- Holds an airspeed probe and its sensor under an aircraft's wing. Datum: x from the probe's axis, y aft from the leading edge, z up from the wing's flat underside.
- Probe: 4 mm tube, axis at z −6, from y −78 to y 42. It must point straight ahead.
- Behind the probe, a 6 mm block and two hoses, 28 mm long, lead to the sensor: 11 wide, 14 long, 8 high. The sensor's nipples lie 4.7 mm from its mounting face and must line up with the probe's.
- The sensor's lead enters the wing at y 98 through a 5 mm hole.
- A removable cover encloses y 42 to 108, 26 mm wide and 15 deep outside, with 1.2 mm walls. It bears at z −6 on two M2 points, x ±7.8, y 62.
- Crews open it to check and clear the hoses. Flight at 16 m/s, dry.
- 100 needed per year.

A long, thin probe must stay straight, and its hoses must stay reachable. So the front of the seat is a solid, rounded nose with a 4.3 mm bore, into which the probe's last 20 mm are glued. The bore's 0.3 mm of room would let the probe lean by up to 0.9°, so it is held straight ahead while the glue sets. Everything behind it lies open on a thin plate.

The plate is 1.2 mm thick. With a 0.1 mm glue line to the wing, that puts the sensor's nipples at z −6, level with the probe's, and the hoses run straight without kinks.

Two ribs stiffen the plate and hold the sensor between them with 0.2 mm of play a side. Two posts reach down to z −6 and take metal inserts, since the cover comes off repeatedly. The plate ends at y 106.5, inside the cover's rear wall, and has a 5 mm hole over the wing's.

A solid nose on a thin, ribbed plate prints in PA12 as one piece.

The model, in CadQuery:

```python
"""Probe seat. Glued under the wing. Its nose holds the airspeed probe, and sensor and hoses lie open on its plate."""

import math
import cadquery as cq

GLUE = 0.1  # bond line
PLAY = 0.2  # room round printed and laser-cut pieces
FIT = 0.3  # over the size of what is glued into a printed or laser-cut hole
M2_INSERT = 3
LEAD_IN = 0.5
CHORD = 230
AEROFOIL = [(100, 14), (5, 116), (35, 26), (100, 18), (300, 20)]  # radius and turn, from the flat underside round the nose
LAND = 0.5  # straight between two arcs of the skin
BACK_SLOPE = sum(turn for _, turn in AEROFOIL) - 180
PROBE_Z = -6
PROBE_D = 4
PROBE_END = 42
PROBE_POD, PROBE_WALL, PROBE_SCREWS = (24, 108, 13, 15), 1.2, [(-7.8, 62), (7.8, 62)]
MANIFOLD = (9, 4.5, 6)
HOSE = (3, 2, 28)
SENSOR, SENSOR_HOLE_Y, SENSOR_HOLE, PROBE_RIB = (11, 14, 8), 98, 5, (1.5, 4)
HOSE_Y = PROBE_END + MANIFOLD[2]
SENSOR_Y = HOSE_Y + HOSE[2] + SENSOR[1] / 2


def sin(a):
    return math.sin(math.radians(a))


def cos(a):
    return math.cos(math.radians(a))


def tan(a):
    return math.tan(math.radians(a))


def polar(r, a):
    return cq.Vector(r * cos(a), r * sin(a), 0)


def block(x, y, z):
    """A box between limits."""
    return cq.Workplane("XY", origin=(x[0], y[0], z[0])).box(x[1] - x[0], y[1] - y[0], z[1] - z[0], centered=False)


def mouth(start, way, d):
    """The lead-in of a bore that runs from start along way."""
    way = cq.Vector(*way)
    return cq.Workplane(obj=cq.Solid.makeCone(d / 2 + 2 * LEAD_IN, d / 2 - LEAD_IN, 3 * LEAD_IN, cq.Vector(*start) - way * LEAD_IN, way))


def aerofoil_arcs():
    """Centre, radius, starting direction and turn of each arc, with the leading edge at y = 0."""
    point, heading, arcs = cq.Vector(0, 0, 0), 180, []
    for radius, turn in AEROFOIL:
        centre = point + polar(radius, heading - 90)
        arcs.append((centre, radius, heading + 90, turn))
        heading -= turn
        point = centre + polar(radius, heading + 90) + polar(LAND, heading)
    shift = cq.Vector(arcs[1][1] - arcs[1][0].x, 0, 0)
    return [(centre + shift, *rest) for centre, *rest in arcs]


def wing_top(y, inset=0.0):
    """The height of the wing's upper face."""
    for centre, radius, start, turn in aerofoil_arcs()[2:]:
        end = centre + polar(radius - inset, start - turn)
        if y <= end.x:
            return centre.y + math.sqrt((radius - inset) ** 2 - (y - centre.x) ** 2)
    return end.y - (y - end.x) * tan(BACK_SLOPE)


def aerofoil(inset=0.0, back=CHORD):
    """The wing's section in the yz plane, inside a wall."""
    section = cq.Workplane("YZ").moveTo(back, inset)
    for centre, radius, start, turn in aerofoil_arcs():
        first, middle, last = [centre + polar(radius - inset, start - turn * k / 2) for k in range(3)]
        section = section.lineTo(first.x, first.y).threePointArc((middle.x, middle.y), (last.x, last.y))
    return section.lineTo(back, wing_top(back, inset)).close()


def blister(front, back, half, height, wall=0.0):
    """Half a teardrop on z = 0, cut off square at its back."""
    sections = []
    for k in range(1, 12):
        u = (k / 11) ** 1.7
        f = math.sqrt(1 - (1 - u / 0.55) ** 2) if u < 0.55 else 1 - 0.5 * (u - 0.55) ** 2
        y = front + wall + (back - front - wall + bool(wall)) * u
        a, b = (half - wall) * f, (height - wall) * f
        points = [cq.Vector(a * math.copysign(abs(cos(t)) ** 0.8, cos(t)), y, b * abs(sin(t)) ** 0.8) for t in (0, 15, 40, 65, 90, 115, 140, 165, 180)]
        points = [cq.Vector(a, y, -3 - wall), *points, cq.Vector(-a, y, -3 - wall)]
        spline = cq.Edge.makeSpline(points, parameters=[-1.5, *range(9), 9.5])
        sections.append(cq.Wire.assembleEdges([spline, cq.Edge.makeLine(points[-1], points[0])]))
    return cq.Workplane(obj=cq.Solid.makeLoft(sections))


FLIP = (0, 0, 0), (0, 1, 0), 180

front, back, half, height = PROBE_POD
nose = blister(*PROBE_POD).rotate(*FLIP).intersect(block((-half, half), (0, PROBE_END), (-height, 5)))
plate = (
    blister(*PROBE_POD, PROBE_WALL + FIT)
    .rotate(*FLIP)
    .intersect(block((-half, half), (PROBE_END - 1, back - PROBE_WALL - FIT), (-GLUE - PROBE_WALL, 1)))
)
collar = cq.Workplane("ZX", origin=(0, front - 2, PROBE_Z)).circle((PROBE_D + 3) / 2).extrude(PROBE_END - front)
screws = cq.Workplane("XY", origin=(0, 0, PROBE_Z)).pushPoints(PROBE_SCREWS)

# two ribs stiffen the plate and hold the sensor between them
x = SENSOR[0] / 2 + PLAY
rib = block((x, x + PROBE_RIB[0]), (PROBE_END - 1, SENSOR_Y + SENSOR[1] / 2), (-PROBE_RIB[1], 0))

bore = cq.Workplane("ZX", origin=(0, front - 3, PROBE_Z)).circle((PROBE_D + FIT) / 2).extrude(PROBE_END - front + 4)
sensor_hole = cq.Workplane("XY", origin=(0, SENSOR_HOLE_Y, 1)).circle(SENSOR_HOLE / 2).extrude(-4)

seat = (
    nose.union(plate)
    .union(collar)
    .union(screws.circle(5.6 / 2).extrude(-PROBE_Z))
    .union(rib)
    .union(rib.mirror("YZ"))
    .cut(screws.circle(M2_INSERT / 2).extrude(4.2))
    .cut(bore)
    .cut(mouth((0, PROBE_END, PROBE_Z), (0, -1, 0), PROBE_D + FIT))
    .cut(sensor_hole)
    .cut(aerofoil(-GLUE).extrude(2 * half, both=True))
)

result = seat
```
